- Landing leg of a spraying drone, leaning outward by 21.5°. It also carries a quarter of the tank.
- Datum: the skid's axis, measured up the leg.
- Foot: a tee with a 20.2 mm bore; the leg stands on its seat at 12 mm, with an M4 cross bolt at 27 mm in the plane of the lean.
- At 152.6 mm: another tee of the same bore slides on and ties the leg to its neighbours. It can be bolted or bonded.
- At 346.1 mm: an M5 bolt in the plane of the lean holds the tank.
- Top: a socket of 20.2 mm bore with its floor at 496.8 mm, and an M4 cross bolt at 474.8 mm, square to the lean.
- Landing: 290 N straight up at the skid.
- Chemical spray; 1,200 a year.

Where is the leg bent most? Below the tie at 152.6 mm it is a free lever that stands 56 mm out, so the landing load makes 290 N × 56 mm = 16 N m there. In 20 × 2 mm tube of 6061-T6 that is 35 MPa.

A cross bolt at that place would lie in the plane of bending, raise the stress to 49 MPa and add a notch. So the tube has no hole there, and the tee is bonded on.

The other joints are bolted, through 4.2 mm holes at the foot and the top and a 5.2 mm hole for the tank. The top hole is turned by 90° to suit its socket.

The tube is sawn to 484.8 mm, which fills the space between the two seats, then drilled in a jig and anodised. It needs no bending or welding, so a spare leg is cheap, though it takes a new bonded tee with it.

The part in build123d (millimetres):

```python
"""Leg. Its z runs up the leg from the tube's lower end, which stands 12 mm up from the skid's axis; its x lies in the plane of the lean."""

import math
from build123d import *

ARM_Z = 520
M4_SNUG = 4.2
M5_SNUG = 5.2
ROOT_H = 23
BOTTOM_T = 3  # the drone's bottom plate, under which the leg's top socket is screwed
BOTTOM_Z = ARM_Z - ROOT_H - BOTTOM_T
LEG_D = 20
LEG_WALL = 2
SPLAY = 21.5
SLEEVE_FOAM_D = 30
TANK_CLAMP_Z = 337
SKID_Z = SLEEVE_FOAM_D / 2
TEE_SEAT = 12
TEE_BOLT = 27
SOCKET_SEAT = 18
SOCKET_BOLT = 40


def up_leg(z):
    """How far along a leg, from the skid's axis, that height lies."""
    return (z - SKID_Z) / math.cos(math.radians(SPLAY))


CUT = Mode.SUBTRACT


def polar(r, degrees, z=0):
    return Vector(r * math.cos(math.radians(degrees)), r * math.sin(math.radians(degrees)), z)


def rod(d, start, way, length, end_d=None):
    """A cylinder, or a cone if end_d is given."""
    plane = Plane(start, z_dir=way)
    return Solid.make_cone(d / 2, end_d / 2, length, plane) if end_d else Solid.make_cylinder(d / 2, length, plane)


LEG_L = up_leg(BOTTOM_Z) - SOCKET_SEAT - TEE_SEAT
LEG_HOLES = [(TEE_BOLT - TEE_SEAT, 0, M4_SNUG, True), (up_leg(TANK_CLAMP_Z) - TEE_SEAT, 0, M5_SNUG, True),
             (up_leg(BOTTOM_Z) - SOCKET_BOLT - TEE_SEAT, 90, M4_SNUG, True)]
d = LEG_D
wall = LEG_WALL
length = LEG_L
holes = LEG_HOLES

with BuildPart() as tube:
    with BuildSketch():
        Circle(d / 2)
        Circle(d / 2 - wall, mode=CUT)
    extrude(amount=length)
    for z, azimuth, size, both in holes:
        add(rod(size, polar(d, azimuth, z), polar(-1, azimuth), 2 * d if both else d), mode=CUT)

result = tube.part
```
